Body of an inspection quadcopter; 120 a year, flown in showers. Millimetres: x left, y rearward, z from the ground.

- Four 14 mm arm tubes at z = 133 and 45 degrees, each 18 beside the line from centre to motor, toward the aircraft's side. They end 47 from the centre, measured along that line. Each motor, 286 out, lifts 18.3 N.
- Two 4 mm braces at y = ±44: uprights at x = 40.5 to 51, up to z = 145; crossbar under the floor, z = 103.
- Battery 76 wide, y = -74 to 81, lowered to z = 105.2. Two 10 mm springs at y = ±33, 12 long, lift it with 40 N. It locks under z = 157, at y = -74.5 and 86.
- Belly cover: M2.5 at x = ±42.5, y = -52.5, -21, 21, 76.
- Circuit board, top at z = 89: M3 at (±29, ±52). Battery socket, 34 x 10, at y = -63: M3 at x = ±22.5, z = 97.
- Nose hatch: M2.5 at (±39, -98) and (±39, -83).
- Antenna tower, 45 across, at y = -111.

The hull has to hold four loaded tubes round a large opening, and 120 a year don't pay for a mould of this shape. I sinter it in PA12, standing on its tail, then fill and paint it with the seats masked.

The skin is a faceted shell with 1.8 mm walls. It turns solid only where load enters: blocks 26 mm high between y = ±14 and ±48 on each side take tubes and braces. Each tube sits 39 mm deep with a 0.1 mm glue line. Its moment, 18.3 N x 220 mm, presses the seat's ends with 6 x 4,030 / (14 x 39²) = 1.1 MPa.

The bay is 77 x 156 mm, which leaves the battery 0.5 mm all round. Pots under its floor hold the springs on small nibs. Behind the rear catch a shaft with a sloping floor lets rain out below.

Posts reach down from the floor to the board. Openings along both sides of the floor pass the leads and let the powder out.

The model, in build123d:

```python
"""Hull."""

import functools
import math
from build123d import *

MOTOR_R = 286  # aircraft's centre to each motor axis
ARM_ANGLES = (-45, 225, 135, 45)  # front left, front right, rear right, rear left
HANDS = (1, -1, 1, -1)  # 1: clockwise rotor with a red hub; -1: anticlockwise with a black hub
WALL = 1.8
BOND = 0.1  # glue line of printed seats
HULL_Z, DECK_Z, HULL_EDGE_R = 103, 161, 3
CHINE_X, CHINE_Z, WAIST_Y = 66, 146, 74
FLOOR_X, DECK_X = 57, 46
DECK_FRONT, DECK_REAR = -80, 88
NOSE_CORNER, CHIN_CORNER = (50, -132, 151), (50, -104, HULL_Z)
TAIL_CORNER, HEEL_CORNER = (61, 110, 143), (54, 106, HULL_Z)
NOSE_TIP, CHIN_TIP, NOSE_R = (-142, 149), (-114, HULL_Z), 150  # (y, z) on the centre line
TAIL_TIP, HEEL_TIP, DECK_TIP, TAIL_R = (120, 143), (114, HULL_Z), (103, DECK_Z), 180
BAY_X, BAY_FRONT, BAY_REAR, BAY_R = 38.5, -74.5, 81.5, 4
BAY_Z = HULL_Z + WALL
NODE_Y, NODE_H = (14, 48), 26  # solid blocks that take the spars and the cross frames
FRAME_Y, FRAME_T, FRAME_X, FRAME_Z, FRAME_R, FRAME_TAPER = 44, 4, (40.5, 51), (90, 145), 2, 3
FLOOR_WAY_X, FLOOR_WAY_W, FLOOR_WAYS = 47, 10, ((-63.5, 11), (0, 28), (60, 16))  # (y, length): for plugs and leads, and to clear the powder
TAIL_VENT_AT, TAIL_VENT = (26, 102), (28, 6)
DRAIN_X, DRAIN = 28, (10, 2)  # at the bay's front, the low end in flight, ahead of the belly
HATCH_X, HATCH_REAR, HATCH_CORNER, HATCH_FRONT, HATCH_LEDGE = 43, -78, -103.5, -110.5, 8
HATCH_SCREWS = [(x, y) for x in (-39, 39) for y in (-98, -83)]
LEAD_HOLE_D = 8
PLUG_WAY_D = 13  # an arm's XT30 plug turns through it as it leaves the spar
ARM_Z = 133
ARM_OFFSET = 18
SPAR_D = 14
SPAR_BORE = 12
SPAR_FROM = -239
ROOT_SPIGOT_D, ROOT_SPIGOT_TO = 18, -200  # part of the hull; it holds the spar and stands in the arm
BOSS_D = 8
PCB_T = 1.6
BELLY_REAR = 93
BELLY_SCREWS = [(x, y) for x in (-42.5, 42.5) for y in (-52.5, -21, 21, 76)]
PILLAR_D = 8.5
OVERTRAVEL = 0.4
CASE_Z = BAY_Z + OVERTRAVEL
PLUG_Y = -63
PLUG_SIZE = (34, 10, 14)
EAR_X = 22.5
EAR_H = 8
EJECTOR = dict(wire=0.9, outer=10, active_coils=8, free_length=33, fitted_length=12)  # two of them part the connector and pop the pack up 14 mm, for the fingers to get under its cover
EJECTOR_Y, EJECTOR_GRIP = 33, 0.4  # grip: each spring's end coil is opened this much by its nib
LATCH_PLAY = 0.3
SLIDE_T = 5
HOOK_Z = 152
CATCH_Z = 157
CATCH_Y = 86
BARB = 2.4
CHIMNEY_Y = 98  # the hook hangs in a shaft behind the seal, which drains the latch through the floor
TOWER_Y = -111
TOWER_D = 45
RADOME_H = 14
SPIGOT_TOP = 161.5
TOWER_SCREW_R = 11
TOWER_SCREW_ANGLE = 45
POWER_Z = 87.4
POWER_TOP = POWER_Z + PCB_T
POWER_SCREWS = [(x, y) for x in (-29, 29) for y in (-52, 52)]
SOCKET_SCREWS = [(x, PLUG_Y) for x in (-EAR_X, EAR_X)]
INSERT_HOLE_L = 5.5
UP = (Align.CENTER, Align.CENTER, Align.MIN)
DOWN = (Align.CENTER, Align.CENTER, Align.MAX)
ARM_PLACES = [Rot(0, 0, a) * Pos(MOTOR_R, 0, 0) for a in ARM_ANGLES]


def both_sides(x, *rest):
    return [(-x, *rest), (x, *rest)]


def at_height(points, z):
    return [(x, y, z) for x, y in points]


def plan(z, half, front, rear, radius):
    with BuildSketch(Plane.XY.offset(z)) as outline:
        with Locations((0, (front + rear) / 2)):
            RectangleRounded(2 * half, rear - front, radius)
    return outline.sketch


def bowed_plan(z, half, front, corner, rear, radius):
    """An outline with one straight and one bowed end."""
    with BuildSketch(Plane.XY.offset(z)) as outline:
        with BuildLine():
            Polyline((-half, corner), (-half, front), (half, front), (half, corner))
            ThreePointArc((half, corner), (0, rear), (-half, corner))
        make_face()
        fillet(outline.vertices(), radius)
    return outline.sketch


def facet(corners, inset):
    """The plane through three corners of the hull, facing out, moved in by inset."""
    a, b, c = map(Vector, corners)
    normal = (b - a).cross(c - a).normalized()
    normal *= math.copysign(1, normal.dot(a - Vector(0, 0, ARM_Z)))
    return Plane(a - normal * inset, z_dir=normal)


def bow(upper, lower, radius):
    """The axis of a slanted cylinder that forms an end of the hull through two points on the centre line."""
    a, b = Vector(0, *upper), Vector(0, *lower)
    along = (a - b).normalized()
    inward = Vector(0, along.Z, -along.Y) * math.copysign(1, -a.Y)
    return Plane(a + inward * radius, x_dir=inward, z_dir=along)


NOSE_DECK = [*both_sides(DECK_X, DECK_FRONT, DECK_Z), NOSE_CORNER]


@functools.cache
def hull_core():
    """The hull's facets, one edge radius inside the skin."""
    fore, aft = (CHINE_X, -WAIST_Y, CHINE_Z), (CHINE_X, WAIST_Y, CHINE_Z)
    sides = [
        (fore, aft, (DECK_X, 0, DECK_Z)),
        (fore, aft, (FLOOR_X, 0, HULL_Z)),
        (fore, NOSE_CORNER, (DECK_X, DECK_FRONT, DECK_Z)),
        (fore, NOSE_CORNER, CHIN_CORNER),
        (aft, TAIL_CORNER, (DECK_X, DECK_REAR, DECK_Z)),
        (aft, TAIL_CORNER, HEEL_CORNER),
    ]
    with BuildPart() as core:
        with Locations((0, 0, (HULL_Z + DECK_Z) / 2)):
            Box(3 * CHINE_X, 3 * TAIL_TIP[0], DECK_Z - HULL_Z - 2 * HULL_EDGE_R)
        for corners in [NOSE_DECK, *sides, *([(-x, y, z) for x, y, z in side] for side in sides)]:
            split(bisect_by=facet(corners, HULL_EDGE_R), keep=Keep.BOTTOM)
        for upper, lower, radius in ((NOSE_TIP, CHIN_TIP, NOSE_R), (TAIL_TIP, HEEL_TIP, TAIL_R), (DECK_TIP, TAIL_TIP, TAIL_R)):
            with BuildSketch(bow(upper, lower, radius)):
                Circle(radius - HULL_EDGE_R)
                Rectangle(MOTOR_R, 2 * (radius - HULL_EDGE_R), align=(Align.MIN, Align.CENTER))
            extrude(amount=MOTOR_R, both=True, mode=Mode.INTERSECT)
    return core.part


@functools.cache
def hull_skin(depth=0):
    return offset(hull_core().solid(), HULL_EDGE_R - depth, kind=Kind.ARC, mode=Mode.PRIVATE)


def spar_plane(place, hand, x):
    return Plane(place * Plane((x, hand * ARM_OFFSET, ARM_Z), z_dir=(1, 0, 0)).location)


def frame_outline(play=0):
    """Across the aircraft, with y as the height: a bar under the bay, and an upright on each side of it."""
    inner, outer, low, under, top = FRAME_X[0] - play, FRAME_X[1] + play, FRAME_Z[0], HULL_Z - BOND, FRAME_Z[1] + play
    side = [(outer, low), (outer, HULL_Z), (outer - FRAME_TAPER, top), (inner, top), (inner, under)]
    with BuildSketch() as outline:
        Polygon(*side, *[(-x, y) for x, y in reversed(side)], align=None)
        fillet([v for v in outline.vertices() if abs(v.Y - HULL_Z) > BOND / 2], FRAME_R)
    return outline.sketch


def hatch_outline(z, play=0):
    return bowed_plan(z, HATCH_X + play, HATCH_REAR + play, HATCH_CORNER - play, HATCH_FRONT - play, 4 + play)


def hull_webs():
    """All that stays solid inside the skin."""
    side, wall_x, deep = CHINE_X - BAY_X, (CHINE_X + BAY_X) / 2, 2 * (ARM_Z - HULL_Z)
    with BuildPart() as webs:
        with Locations((0, 0, ARM_Z)):
            with GridLocations(2 * wall_x, sum(NODE_Y), 2, 2):
                Box(side, NODE_Y[1] - NODE_Y[0], NODE_H)
            with GridLocations(2 * wall_x, 2 * FRAME_Y, 2, 2):
                Box(side, WALL, deep)  # bulkhead up to the deck
                Box(side, 2 * (NODE_Y[1] - FRAME_Y), deep / 2, align=DOWN)  # sleeve round the frame's upright
        for place, hand in zip(ARM_PLACES, HANDS):  # the leads turn from the spar's end into the room between the blocks
            mouth = spar_plane(place, hand, SPAR_FROM)
            with Locations(mouth):
                Cylinder(SPAR_BORE / 2, NODE_Y[1] / 2, align=DOWN, mode=Mode.SUBTRACT)
            with Locations(Plane(mouth.origin, z_dir=(0, mouth.origin.Y, 0))):
                Cylinder(PLUG_WAY_D / 2, NODE_Y[0], align=DOWN, mode=Mode.SUBTRACT)
        extrude(plan(HULL_Z, BAY_X + WALL, BAY_FRONT - WALL, BAY_REAR + WALL, BAY_R + WALL), amount=DECK_Z - HULL_Z)
        with Locations((0, BAY_FRONT, DECK_Z)):  # front catch
            Box(4 * SLIDE_T, 2 * (BARB + 2 * WALL), DECK_Z - HOOK_Z + 2 * WALL, align=DOWN)
        with Locations((0, BAY_REAR, HULL_Z)):  # chimney, with the rear catch at its top
            Box(SLIDE_T + 4 * WALL, CHIMNEY_Y + WALL - BAY_REAR, DECK_Z - HULL_Z, align=(Align.CENTER, Align.MIN, Align.MIN))
        with Locations(*at_height(BELLY_SCREWS, HULL_Z)):
            Cylinder(PILLAR_D / 2, INSERT_HOLE_L + WALL, align=UP)
        with Locations(*both_sides(HATCH_X, (HATCH_REAR + HATCH_CORNER) / 2, HULL_Z)):  # ledges for the hatch
            Box(2 * HATCH_LEDGE, HATCH_REAR - HATCH_CORNER + 2 * HATCH_LEDGE, 2 * WALL, align=UP)
        with Locations(*at_height(HATCH_SCREWS, BAY_Z)):
            Cylinder(BOSS_D / 2 - 0.2, INSERT_HOLE_L + WALL, align=UP)
    return webs.part


skin, room = hull_skin(), hull_skin(WALL) - hull_webs()
slot, hatch = frame_outline(2 * BOND), hatch_outline(HULL_Z, 2 * BOND)
way, pot, pot_z = SLIDE_T / 2 + 1, EJECTOR["outer"] / 2 + LATCH_PLAY, CASE_Z - EJECTOR["fitted_length"]
nib = (EJECTOR["outer"] + EJECTOR_GRIP) / 2 - EJECTOR["wire"]
with BuildPart() as hull:
    add(skin)
    add(room, mode=Mode.SUBTRACT)
    extrude(plan(BAY_Z, BAY_X, BAY_FRONT, BAY_REAR, BAY_R), amount=DECK_Z, mode=Mode.SUBTRACT)
    for place, hand in zip(ARM_PLACES, HANDS):
        with Locations(spar_plane(place, hand, ROOT_SPIGOT_TO)):
            Cylinder(ROOT_SPIGOT_D / 2, NODE_H, align=DOWN)
            Cylinder(SPAR_D / 2 + BOND, ROOT_SPIGOT_TO - SPAR_FROM, align=DOWN, mode=Mode.SUBTRACT)
    for y in (-FRAME_Y, FRAME_Y):
        extrude(Plane.XZ.offset(y) * slot, amount=FRAME_T / 2 + 2 * BOND, both=True, mode=Mode.SUBTRACT)
    # spigot for the antenna tower
    with BuildPart(mode=Mode.ADD):
        with Locations((0, TOWER_Y, SPIGOT_TOP)):
            Cylinder(TOWER_D / 2 - WALL - 2 * BOND, RADOME_H + WALL, align=DOWN)
        split(bisect_by=facet(NOSE_DECK, WALL / 2), keep=Keep.TOP)
    with Locations((0, TOWER_Y, SPIGOT_TOP)):
        Cylinder(LEAD_HOLE_D / 2, RADOME_H, align=DOWN, mode=Mode.SUBTRACT)
        with PolarLocations(TOWER_SCREW_R, 3, TOWER_SCREW_ANGLE):
            Cylinder(3.5 / 2, RADOME_H, align=DOWN, mode=Mode.SUBTRACT)
    # notch for the battery's bolt; chimney for its hook, with a floor that falls to the drain
    with BuildSketch(Plane.YZ):
        with Locations((BAY_FRONT, CATCH_Z)):
            Rectangle(BARB + 1, CATCH_Z - HOOK_Z + 1, align=(Align.MAX, Align.MAX))
        inside, drain = BAY_REAR + WALL, BELLY_REAR + 1
        Polygon((CHIMNEY_Y, HULL_Z), (CHIMNEY_Y, DECK_Z), (CATCH_Y, DECK_Z), (CATCH_Y, CATCH_Z), (inside, CATCH_Z), (inside, BAY_Z + drain - inside), (drain, BAY_Z), (drain, HULL_Z), align=None)
    extrude(amount=way, both=True, mode=Mode.SUBTRACT)
    # pots for the ejector springs, each with a nib that holds its spring
    with Locations((0, 0, pot_z)), GridLocations(0, 2 * EJECTOR_Y, 1, 2):
        with Locations((0, 0, -WALL)):
            Cylinder(pot + WALL, HULL_Z - pot_z + WALL, align=UP)
        Cylinder(pot, CASE_Z - pot_z, align=UP, mode=Mode.SUBTRACT)
        Cylinder(nib, EJECTOR["wire"], align=UP)
        with Locations((0, 0, EJECTOR["wire"])):
            Cone(nib, nib - EJECTOR_GRIP, EJECTOR["wire"], align=UP)
    # floor: posts for the power board and the battery socket, inserts, hatch, ways and drains
    for posts, z in ((POWER_SCREWS, POWER_TOP), (SOCKET_SCREWS, POWER_TOP + EAR_H)):
        with Locations(*at_height(posts, z)):
            Cylinder(PILLAR_D / 2, HULL_Z - z, align=UP)
            Cylinder(4 / 2, INSERT_HOLE_L, align=UP, mode=Mode.SUBTRACT)
    extrude(hatch, amount=WALL, dir=(0, 0, 1), mode=Mode.SUBTRACT)
    with Locations(*at_height(BELLY_SCREWS, HULL_Z), *at_height(HATCH_SCREWS, BAY_Z)):
        Cylinder(3.5 / 2, INSERT_HOLE_L, align=UP, mode=Mode.SUBTRACT)
    with BuildSketch(Plane.XY.offset(HULL_Z)):
        for y, length in FLOOR_WAYS:
            with Locations(*both_sides(FLOOR_WAY_X, y)):
                RectangleRounded(FLOOR_WAY_W, length, 3)
        with Locations(*both_sides(*TAIL_VENT_AT)):
            SlotOverall(*TAIL_VENT)
        with Locations(*both_sides(DRAIN_X, BAY_FRONT + DRAIN[1] / 2 + BOND)):
            SlotOverall(*DRAIN)
        with Locations((0, PLUG_Y)):
            RectangleRounded(PLUG_SIZE[0] + 1, PLUG_SIZE[1] + 1, 1)
    extrude(amount=WALL, mode=Mode.SUBTRACT)

result = hull.part
```
